- Top cover of a round status lamp on a robot's shoulder. Light must leave only through the ring-shaped lens below it.
- Datum: the lens's top face, square to the lamp's axis.
- Lens: 94 mm outside, 88 mm bore, PETG.
- A ring of LEDs inside the lens, 72 mm across, ends 6 mm below the datum. Its lead bows up inside the ring.
- Room: 100 mm across, 8 mm above the datum.
- The lamp leans 40° outward. Rain, sun and the odd knock. The lid stays on for good.
- 40 a year; no moulds.

Forty lids a year don't pay for a mould, so they are printed in PA12. Dark grey paint closes the surface and stops light from shining through.

The lid is a 96 mm disc, 6 mm high. It stands 1 mm over the lens all round. On the low side of the leaning lamp, water drips off clear of the joint. On the high side it runs back under the edge to the joint, where only the cement keeps it out, so the cement must fill its gap all round without a break. A 1.2 mm chamfer takes the sharp edge off the top.

A spigot below, 87.6 mm across and 3 mm long, centres the lid in the lens's bore and leaves 0.18 mm for cement. It ends 3 mm above the LEDs. The inside is hollowed to a 3 mm roof, which saves powder and gives the lead more room. The lid has no screws, as it never comes off.

The part in build123d (millimetres):

```python
"""Lamp lid. Its top is at z = 0; the datum, the lens's top face, is at z = -6."""

import math
from build123d import *

BOND = 0.18
LAMP_D = 96
LAMP_LID = 6


def rounded(corners):
    """For each corner (u, v): where its edge arrives, the middle of its arc, and where the next edge leaves.
    A third number is the corner's radius, or below 0 its chamfer."""
    points, stops = [Vector(c[:2]) for c in corners], []
    for k, (point, corner) in enumerate(zip(points, corners)):
        back, on = (points[k - 1] - point).normalized(), (points[(k + 1) % len(points)] - point).normalized()
        size, half = corner[2] if len(corner) > 2 else 0, math.radians(back.get_angle(on)) / 2
        reach = size / math.tan(half) if size > 0 else -size
        middle = point + (back + on).normalized() * (size / math.sin(half) - size) if size > 0 else None
        stops.append((point + back * reach, middle, point + on * reach))
    return stops


def face_through(stops):
    edges = []
    for (start, middle, end), following in zip(stops, [*stops[1:], stops[0]]):
        if (end - start).length > 1e-6:
            edges.append(Edge.make_line(start, end) if middle is None else Edge.make_three_point_arc(start, middle, end))
        if (following[0] - end).length > 1e-6:
            edges.append(Edge.make_line(end, following[0]))
    face = Face(Wire(edges))
    return face if face.normal_at().Z > 0 else -face


def outline(*corners):
    """A face through corners, which may be rounded or chamfered."""
    return face_through(rounded(corners))


def turned(*profile, mode=Mode.ADD):
    """A profile (radius, z) revolved about z."""
    return add(Solid.revolve(Plane.XZ * outline(*profile), 360, Axis.Z), mode=mode)


def turned_piece(*profile):
    with BuildPart() as piece:
        turned(*profile)
    return piece.part


r, spigot = LAMP_D / 2, LAMP_D / 2 - 4 - BOND

result = turned_piece((0, 0), (r, 0, -1.2), (r, -LAMP_LID), (spigot, -LAMP_LID), (spigot, -LAMP_LID - 3, -0.5), (spigot - 3, -LAMP_LID - 3), (spigot - 3, -3), (0, -3))
```
